We need 1,800 air-bearing pads a year, six for each measuring machine. They carry its bridge on a lapped granite guide whose faces are at least 75 mm wide. The pad floats on a film of 6 to 12 µm, fed at 0.4 MPa.

Behind the pad, 18 mm from the guide, is the wall that holds it. An 8 mm steel ball on the pad's axis presses it down and must let it tilt. The steady load is 420 N, with peaks of 660 N. A shoulder screw with an M3 thread, 14 mm off the axis and 135° round from the air inlet, hangs the pad loosely on the wall.

Air arrives from the side through an M5 hose barb. It is metered by a bought 0.22 mm jet in a holder of 3 mm diameter, 2.75 mm long. The air is filtered, but the pad may touch down on the stone when the supply fails.

The load sets the diameter. At 63 mm, with a ring groove of 44 mm, the effective area is π(31.5² − 22²) / (2 ln(31.5/22)) = 2,220 mm². At 0.4 MPa the film would close at about 890 N, which leaves room above 660 N.

The ring and its cross grooves are 1 mm wide and only 0.015 mm deep, close to the film itself. Deeper grooves would store air behind the jet, and the pad would hammer.

I turn it from 6061-T6 bar, then grind, hard anodise and grind again, so that it survives touching down. It is 16 mm high, 2 mm short of the wall. The ball sits 1.8 mm deep in a spherical seat, where 660 N on 35 mm² is 19 MPa. The air gallery stops 1.5 mm past the centre, clear of the M3 hole on the far side. A small flat gives the barb's seal a square face.

The part in CadQuery (millimetres):

```python
"""Large pad."""

import cadquery as cq

PAD_SIZES = {"Large pad": (63, 16, 0.015), "Pad": (50, 16, 0.012), "Small pad": (38, 13, 0.01)}
BALL_D, BALL_SEAT, GALLERY_Z, GALLERY_D = 8, 1.8, 5.5, 4.2
JET_FEED = 2
JET_SEAT = (3, 2.8)
AIR_GROOVE, AIR_RING = 1, 0.7                         # spreads the pressure over this share of a pad's diameter
KEEPER_R = 14
KEEPER_ANGLE = 135
KEEPER = (4, 10, 3, 7)                                # shoulder screw: across and length of the shoulder, then of the thread
INLET_DEPTH = 6
INLET_FLAT = 0.5
GALLERY_PAST = 1.5


def bore(d, span, at=(0, 0, 0), plane="XY"):
    return (
        cq.Workplane(plane, origin=at)
        .workplane(offset=span[0])
        .circle(d / 2)
        .extrude(span[1] - span[0])
    )


def air_pad(d, height, depth):
    """Air goes from the M5 inlet along the gallery, through the jet and out into the ring groove; the pad tilts on its ball seat."""
    flat, ring = d / 2 - INLET_FLAT, round(AIR_RING * d)
    pad = cq.Workplane("XY").circle(d / 2).extrude(height).faces(">Z").edges().chamfer(1)
    pad = pad.cut(
        cq.Workplane("XY", origin=(flat, 0, 0)).box(d - flat, d, height, centered=(False, True, False))
    )
    pad = pad.cut(cq.Workplane("XY", origin=(0, 0, height - BALL_SEAT + BALL_D / 2)).sphere(BALL_D / 2))
    pad = pad.cut(bore(GALLERY_D, (-GALLERY_PAST, flat), (0, 0, GALLERY_Z), "YZ"))
    pad = pad.cut(bore(5, (flat - INLET_DEPTH, flat), (0, 0, GALLERY_Z), "YZ"))
    pad = pad.cut(bore(JET_FEED, (0, GALLERY_Z)))
    pad = pad.cut(bore(JET_SEAT[0], (0, JET_SEAT[1])))
    pad = pad.cut(
        cq.Workplane("XY")
        .circle((ring + AIR_GROOVE) / 2)
        .circle((ring - AIR_GROOVE) / 2)
        .extrude(depth)
    )
    pad = pad.cut(cq.Workplane("XY").box(AIR_GROOVE, ring, depth, centered=(True, True, False)))
    pad = pad.cut(cq.Workplane("XY").box(ring, AIR_GROOVE, depth, centered=(True, True, False)))
    return pad.cut(
        cq.Workplane("XY", origin=(0, 0, height - KEEPER[3] - 2))
        .polarArray(KEEPER_R, KEEPER_ANGLE, 360, 1)
        .circle(KEEPER[2] / 2)
        .extrude(KEEPER[3] + 2)
    )


result = air_pad(*PAD_SIZES["Large pad"])
```
